We need the link between the shoulder and elbow of a 6 kg robot arm, as light as is sensible; 300 a year.

Datum: shoulder axis, y to the left, z toward the parallel elbow axis at z = 565.
- Shoulder reducer: output face at y = -62, pilot 160, nine M10 threads (six at radius 62, three at 40), 6 mm dowel at radius 64. Its nose is 184 across and reaches y = -50; the heads of its case screws, on a 204 circle, reach y = -35. Peak torque 1,400 Nm.
- Elbow reducer: face at y = -73, pilot 104, nine M8 (six at radius 39, three at 23), 6 mm dowel at radius 41. Its nose and screw heads, 155 across, reach y = -68; the elbow housing round them reaches y = -60.
- Turret stop lugs sweep radii 114 to 142, down to y = -49. Leaning right back, the link also passes the turret's conduit elbow, about 150 behind the shoulder axis; its pipe reaches y = -37 and its screw heads y = -50.
- Two-way buffers, 25 high, push on this link with 23 kN at radius 127 from the shoulder and 19 kN at radius 105 from the elbow. They sit 9° behind and 14° ahead of the line between the axes, each on two M5 shoulder screws.
- A cable bundle in 40 mm bushes enters near z = 226 and leaves near z = 370, on the left. A flange with two M5 screws, 58 apart, holds each bush.
- An earth lead comes out on the left through an M12 gland at z = 254, to an M5 screw at z = 306.
- 6 mm gauge pins set the joints' zero: at radius 120 from the shoulder, 50° behind the line between the axes, and at radius 102 from the elbow, 29° behind it.
- Old grease leaves the reducers through this link, by M6 plugs 55 below the shoulder axis and 36 below the elbow's.

The link must be stiff, light and hollow for the cables, so it is a cored sand casting in A356, heat-treated to T6 and then milled. At 300 a year a pattern and core box pay.

The walls are 8 mm. Bosses of 103 and 68 mm radius surround the reducer faces, and the screws clamp solid webs of 26 and 24 mm. A recess about 189 mm across clears the shoulder reducer's nose by 2 mm all round. Both pilots are 3 mm deep. The dowels enter slots 6.06 wide that point at the axis, so they don't fight the pilots.

A groove with its floor at y = -52 lets the turret's lugs pass with 3 mm of depth to spare. A cast horn takes each buffer's push. The elbow one, about 29 wide and 23 long, sees 19,000 × 12.5 / (23 × 29.4² / 6) ≈ 72 MPa, against a yield of 165. Behind each horn a 30 mm pillar ties it to the outer wall.

The model, in build123d:

```python
"""Lower arm."""

import math
from collections import namedtuple
from functools import cache
from build123d import *

ARM_LENGTH = 565
STOCK = 3
DRAFT = 1.5
LEAD = 0.5
CLEARANCE = {3: 3.4, 4: 4.5, 5: 5.5, 6: 6.6, 8: 9, 10: 11, 16: 18}
LARGE_PIN = (6, 16)
PIN_PLAY = 0.06
PIN_TRAVEL = 1
BUSH_D = 40
BUSH_PAD = 80
CONDUIT_SCREWS = [(29, 0), (-29, 0)]
DAMPER_T, DAMPER_BRIDGE, DAMPER_SCREW = 25, 18, (6, 5, 9.5)  # the screw is ISO 7379: shoulder, thread and its length
Cut = namedtuple("Cut", "kind face spots size depth cast", defaults=[0])
Cycloid = namedtuple("Cycloid", "flange flange_t circle screw count pilot back nose carrier top sun crank posts tap dowel")
Stop = namedtuple("Stop", "inner outer lean horn block")  # radii, and degrees: forward of the arm's line, half the horn, and each block of the damper


def face(way, x=0, y=0, z=0):
    """The plane through a point that looks that way."""
    normal = Vector(*[(way[1] == axis) * int(way[0] + "1") for axis in "XYZ"])
    return Plane((x, y, z), x_dir=(0, 1, 0) if way[1] == "X" else (1, 0, 0), z_dir=normal)


def side(y):
    """A side view, x and z, at that y."""
    return face("-Y", y=y)


def polar(radius, angle):
    return radius * math.cos(math.radians(angle)), radius * math.sin(math.radians(angle))


def pad_face(x, y, z, lean):
    """A face that looks along +y; its own y points at an angle forward of upright."""
    return Plane(face("+Y", x, y, z).location * Rot(0, 0, lean - 180))


def leaning(radius, angle):
    """A point (x, z) of a side view, at an angle forward of upright."""
    return polar(radius, 90 - angle)


def corners(width, height, x=0, y=0):
    return [(x + a * width / 2, y + b * height / 2) for a, b in ((1, 1), (-1, 1), (-1, -1), (1, -1))]


def clusters(*holes):
    """One cluster of (radius, angle) on each of a carrier's three posts."""
    return [polar(radius, post + angle) for post in (90, 210, 330) for radius, angle in holes]


def from_left(*spots):
    """Spots of a side view, on a face that looks along +y."""
    return [(x, -z) for x, z in spots]


CENTRE = [(0, 0)]
J2_REDUCER = Cycloid(222, 15, 204, 8, 16, 188, -30, 38, 160, 50, 24, 40, clusters((62, -17), (40, 0), (62, 17)), 10, [polar(64, 90)])
J3_REDUCER = Cycloid(159, 12, 145, 6, 16, 130, -40, 18, 104, 23, 18, 26, clusters((39, -15), (23, 0), (39, 15)), 8, [polar(41, 90)])


def dowel_slot(plane, spots):
    """For a reducer's dowel. It points at the axis, so that the pilot alone centres and the dowel only clocks."""
    return Cut("slot", plane, spots, LARGE_PIN[0] + PIN_PLAY, LARGE_PIN[1] / 2 + 1)


def outward(plane, spot):
    """At a spot, with x pointing away from the plane's origin."""
    return Plane(plane.location * Pos(*spot) * Rot(0, 0, math.degrees(math.atan2(spot[1], spot[0]))))


J2_SEAT = -12
J2_STOP = Stop(115, 139, -9, 8, 26)
J2_ZERO = leaning(120, -50)


def bush_seat(pad):
    """Face, hole and screw holes for a harness bush and the flange that holds it."""
    return [Cut("clear", pad.offset(STOCK), CENTRE, BUSH_PAD + 2, STOCK, BUSH_D - 2 * STOCK),
            Cut("seat", pad, CENTRE, BUSH_D, 24, BUSH_D - 2 * STOCK),
            Cut("tap through", pad, CONDUIT_SCREWS, 5, 24)]


def damper_screws(stop):
    return [(x, stop.outer + DAMPER_BRIDGE / 2) for x in (-11, 11)]


ARM_LOW_R, ARM_TOP_R, ARM_FRONT_R, ARM_BACK_R = 103, 68, 820, 2800
ARM_PARTING, ARM_BEVEL, ARM_WALL, ARM_EDGE = -76, 9, 8, 7
ARM_OUTER = [(-104, -150), (-104, 130, 1500), (-123, 470, 1200), (-123, 700)]  # (y, z, radius), seen from the front
ARM_INNER = [(-70, 700), (-70, 455, 300), (-47, 320, 600), (-37, 130, 300), (-37, -150)]
J2_TRACK, J2_TRACK_Y = (110, 144), -52  # the groove in which the damper of J2 lies and the shoulder's lugs run
J2_BAY = (146, 68, 12, 40, 146)  # it widens for the damper's bridge, and to pass the turret's conduit elbow: size, corner and middle
ARM_BUSHES = [pad_face(-26, -40, 226, 205), pad_face(-42, -49, 370, 265)]
ARM_EARTH, ARM_GLAND = face("+Y", -76, -43, 306), face("+Y", -76, -42, 254)
STOP_HUMP, HUMP_AT = [(ARM_INNER[0][0], 43.8, 69.8), (ARM_PARTING, 44, 70), (-94, 36, 59), (-113, 15, 30)], (27, 480)  # y and half axes of the swelling that carries the damper of J3
J3_STOP, J3_PLINTH, HORN_PILLAR = Stop(94, 117, 166, 8, 20), (56, 7), 30
STOPS = {"J2": (J2_STOP, pad_face(0, J2_TRACK_Y, 0, J2_STOP.lean)), "J3": (J3_STOP, pad_face(0, ARM_INNER[0][0] + J3_PLINTH[1], ARM_LENGTH, J3_STOP.lean))}
J3_ZERO = (102, 209)  # radius, and angle forward of the arm's line
J2_OUTLET, J3_OUTLET = [polar(55, 270)], [polar(36, 270)]  # for grease, each over a crank of its reducer
J2_RECESS, J2_WEB, J3_RECESS, J3_WEB = 156, 26, 102, 24
J2_NOSE_ROOM = 190
J3_SEAT = -50
J2_OUTPUT = face("+Y", y=J2_SEAT - J2_REDUCER.top)
J3_OUTPUT = face("+Y", y=J3_SEAT - J3_REDUCER.top, z=ARM_LENGTH)
J2_HEADS, J3_HEADS = side(J2_OUTPUT.origin.Y - J2_WEB), face("-Y", y=J3_OUTPUT.origin.Y - J3_WEB, z=ARM_LENGTH)
ARM_LOW_FACE, ARM_TOP_FACE = face("+Y", y=J2_TRACK_Y), face("+Y", y=ARM_INNER[0][0], z=ARM_LENGTH)
ARM_HOLES = [*[Cut("tap", seat, damper_screws(stop), DAMPER_SCREW[1], 11) for stop, seat in STOPS.values()],
             Cut("dowel", ARM_LOW_FACE, from_left(J2_ZERO), LARGE_PIN[0], 10), Cut("dowel", ARM_TOP_FACE.offset(1), from_left(leaning(*J3_ZERO)), LARGE_PIN[0], 11)]
ARM_GLAND_CUTS = [Cut("tap through", ARM_GLAND, CENTRE, 12, 12)]
ARM_CUTS = [
    Cut("clear", J2_OUTPUT.offset(2 * STOCK), CENTRE, J2_NOSE_ROOM - 16, STOCK),
    Cut("seat", J2_OUTPUT.offset(STOCK), CENTRE, J2_REDUCER.carrier, STOCK),
    Cut("clear", J3_OUTPUT.offset(2 * STOCK), CENTRE, 2 * ARM_TOP_R - 8, STOCK),
    Cut("seat", J3_OUTPUT.offset(STOCK), CENTRE, J3_REDUCER.carrier, STOCK),
    dowel_slot(J2_OUTPUT, from_left(*J2_REDUCER.dowel)),
    dowel_slot(J3_OUTPUT, from_left(*J3_REDUCER.dowel)),
    *[cut for pad in ARM_BUSHES for cut in bush_seat(pad)],
    *[Cut("clear", pad.offset(STOCK), CENTRE, 28, STOCK) for pad in (ARM_EARTH, ARM_GLAND)],
    Cut("tap through", ARM_EARTH, CENTRE, 5, 16),
    *ARM_HOLES,
    Cut("clear", J2_HEADS.offset(STOCK), CENTRE, J2_RECESS - 8, STOCK),
    Cut("clear", J3_HEADS.offset(STOCK), CENTRE, J3_RECESS - 6, STOCK),
    Cut("drill", J2_HEADS, J2_REDUCER.posts, CLEARANCE[10], J2_WEB),
    Cut("drill", J3_HEADS, J3_REDUCER.posts, CLEARANCE[8], J3_WEB),
    Cut("tap through", J2_HEADS, J2_OUTLET, 6, J2_WEB),
    Cut("tap through", J3_HEADS, J3_OUTLET, 6, J3_WEB)]
DOWN = (Align.CENTER, Align.CENTER, Align.MAX)


def outline(plane, points):
    """A closed sketch through points; a third number rounds that corner."""
    area = sum(a[0] * b[1] - a[1] * b[0] for a, b in zip(points, [*points[1:], points[0]]))
    with BuildSketch() as sketch:
        Polygon(*[point[:2] for point in points][::1 if area > 0 else -1], align=None)
        for point in points:
            if len(point) > 2:
                fillet(sketch.vertices().sort_by_distance((*point[:2], 0))[0], point[2])
    return plane * sketch.sketch


def rounded(plane, width, height, radius, x=0, y=0):
    return outline(plane, [(*corner, radius) for corner in corners(width, height, x, y)])


def stadium(plane, start, end, radius):
    with BuildSketch(plane) as sketch, Locations(((start + end) / 2, 0)):
        SlotCenterToCenter(end - start, 2 * radius)
    return sketch.sketch


def spin(points, plane=Plane.XY, mode=Mode.ADD):
    """Revolves a half section of (radius, height) about the plane's normal."""
    return revolve(outline(Plane(plane.origin, plane.x_dir, -plane.y_dir), points), Axis(plane.origin, plane.z_dir), mode=mode)


def drafted(sketch, right, left, draft=DRAFT, mode=Mode.ADD):
    """Extrudes a side view from the parting to both sides, with draft."""
    for amount, way in ((right, -1), (left, 1)):
        if amount:
            extrude(sketch, amount, dir=(0, way, 0), taper=draft, mode=mode)


def machine(cuts):
    """Faces, pockets, seats and holes."""
    for cut in cuts:
        if cut.kind in ("flat", "pocket"):
            extrude(rounded(cut.face, *cut.size, 6 if cut.kind == "pocket" else 0.5, *cut.spots[0]), -cut.depth, mode=Mode.SUBTRACT)
        elif cut.kind == "notch":  # open toward the angle that each spot gives
            for x, y, angle in cut.spots:
                extrude(stadium(Plane(cut.face.location * Pos(x, y) * Rot(0, 0, angle)), 0, 2 * cut.size, cut.size / 2), -cut.depth, mode=Mode.SUBTRACT)
        elif cut.kind == "slot":
            for spot in cut.spots:
                extrude(stadium(outward(cut.face, spot), -PIN_TRAVEL / 2, PIN_TRAVEL / 2, cut.size / 2), -cut.depth, mode=Mode.SUBTRACT)
        elif cut.kind == "back face":
            spin([(cut.cast / 2, 0), (cut.size / 2, 0), (cut.size / 2, -cut.depth), (cut.cast / 2, -cut.depth)], cut.face, Mode.SUBTRACT)
        elif cut.kind == "seat":
            r = cut.size / 2
            spin([(0, 0), (r + LEAD, 0), (r, -LEAD), (r, -cut.depth), (0, -cut.depth)], cut.face, Mode.SUBTRACT)
        else:
            with Locations(cut.face), Locations(*cut.spots):
                Cylinder(cut.size / 2, cut.depth, align=DOWN, mode=Mode.SUBTRACT)


def holes(plane, spots, d, depth):
    machine([Cut("drill", plane, spots, d, depth)])


def stop_lug(points, angle, way):
    """A lug of (radius, angle) behind its face, which stands at that angle forward of upright."""
    return [(*leaning(radius, angle + way * behind), *corner) for radius, behind, *corner in points]


def both_hands(points):
    """An outline from its right half."""
    return points + [(-x, *rest) for x, *rest in points[::-1]]


def horn_outline(stop):
    return both_hands(stop_lug([(stop.inner, 0, 1), (stop.outer, 0, 5)], stop.horn, 1))


def arm_outline(inset=0):
    """The lower arm from the side: two bosses, a hollow arc in front and a full one behind."""
    def centre(low, high):
        z = (low ** 2 - high ** 2 + ARM_LENGTH ** 2) / (2 * ARM_LENGTH)
        return Vector(math.sqrt(low ** 2 - z ** 2), z)

    front, back = centre(ARM_FRONT_R + ARM_LOW_R, ARM_FRONT_R + ARM_TOP_R), centre(ARM_BACK_R - ARM_LOW_R, ARM_BACK_R - ARM_TOP_R)
    top, low_r, top_r = Vector(0, ARM_LENGTH), ARM_LOW_R - inset, ARM_TOP_R - inset
    a, b, c, d = front.normalized() * low_r, top + (front - top).normalized() * top_r, top - (back - top).normalized() * top_r, -back.normalized() * low_r
    with BuildSketch(side(ARM_PARTING)) as sketch:
        with BuildLine():
            RadiusArc(a, b, ARM_FRONT_R + inset)
            ThreePointArc(b, top + (0, top_r), c)
            RadiusArc(c, d, inset - ARM_BACK_R)
            ThreePointArc(d, (0, -low_r), a)
        make_face()
    return sketch.sketch


@cache
def arm_body(wall=0):
    with BuildPart() as body:
        drafted(arm_outline(wall), 60, 0, ARM_BEVEL)
        drafted(arm_outline(wall), 0, 50)
        front_view = [(y + wall, *rest) for y, *rest in ARM_OUTER] + [(y - wall, *rest) for y, *rest in ARM_INNER]
        extrude(outline(Plane.YZ, front_view), 200, both=True, mode=Mode.INTERSECT)
        if not wall:
            fillet([edge for edge in body.edges() if edge.center().Y < ARM_OUTER[0][0] + 1 and edge.bounding_box().size.Z > 1], ARM_EDGE)
    return body.part


def j2_track(wall=0):
    inner, outer = J2_TRACK
    spin([(inner - wall, -wall, 3), (outer + wall, -wall, 3), (outer + wall + 1, 20), (inner - wall - 1, 20)], ARM_LOW_FACE, Mode.SUBTRACT)
    width, length, corner, *spot = J2_BAY
    drafted(rounded(STOPS["J2"][1].offset(-wall), width + 2 * wall, length + 2 * wall, corner + wall, *spot), 0, 25, -2 * DRAFT, Mode.SUBTRACT)


@cache
def arm_skin():
    with BuildPart() as skin:
        add(arm_body())
        for rows in (STOP_HUMP[:2], STOP_HUMP[1:]):  # one on each side of the parting
            for y, *half_axes in rows:
                with BuildSketch(side(y)), Locations(HUMP_AT):
                    Ellipse(*half_axes)
            loft()
        j2_track()
        plinth, rise = J3_PLINTH
        spin([(0, -rise - 1), (plinth / 2 + 2, -rise - 1), (plinth / 2, 0), (0, 0)], Plane(STOPS["J3"][1].location * Pos(0, J3_STOP.outer - 3)))
        for stop, seat in STOPS.values():
            drafted(outline(seat, horn_outline(stop)), 0, DAMPER_T)
        for pad, d in (*[(pad, BUSH_PAD) for pad in ARM_BUSHES], (ARM_EARTH, 20), (ARM_GLAND, 22)):
            spin([(0, -18), (d / 2 + 2, -18), (d / 2, STOCK), (0, STOCK)], pad)
        spin([(0, 0), (ARM_TOP_R - 5, 0), (ARM_TOP_R - 6, 2 * STOCK), (0, 2 * STOCK)], J3_OUTPUT)
        spin([(0, 2 * STOCK), (J2_NOSE_ROOM / 2 - 1, 2 * STOCK, 3), (J2_NOSE_ROOM / 2, 40), (0, 40)], J2_OUTPUT, Mode.SUBTRACT)
        for plane, recess in ((J2_HEADS, J2_RECESS), (J3_HEADS, J3_RECESS)):
            spin([(0, STOCK), (recess / 2, STOCK, 2), (recess / 2 + 1.5, 40), (0, 40)], plane, Mode.SUBTRACT)
    return skin.part


@cache
def arm_room():
    with BuildPart() as room:
        add(arm_body(ARM_WALL))
        extrude(outline(side(0), corners(300, 400, 0, 290)), 150, mode=Mode.INTERSECT)
        holes(side(-150), CENTRE, 2 * ARM_LOW_R + 2, 150)
        holes(side(-150), [(0, ARM_LENGTH)], 2 * ARM_TOP_R, 150)
        extrude(outline(side(0), corners(300, 400, 0, -140)), 150, mode=Mode.SUBTRACT)
        j2_track(ARM_WALL)
        for hole in ARM_HOLES:  # a boss behind each
            holes(hole.face, hole.spots, hole.size + 18, hole.depth + 8)
        for stop, seat in STOPS.values():  # a pillar ties each horn to the outer wall
            holes(seat, [(0, (stop.inner + stop.outer) / 2)], HORN_PILLAR, 70)
        for pad in ARM_BUSHES:
            spin([(0, -26), (BUSH_D / 2 - STOCK, -26), (BUSH_D / 2 - STOCK, 8), (0, 8)], pad)
    return room.part


with BuildPart() as arm:
    add(arm_skin())
    add(arm_room(), mode=Mode.SUBTRACT)
    machine(ARM_CUTS + ARM_GLAND_CUTS)

result = arm.part
```
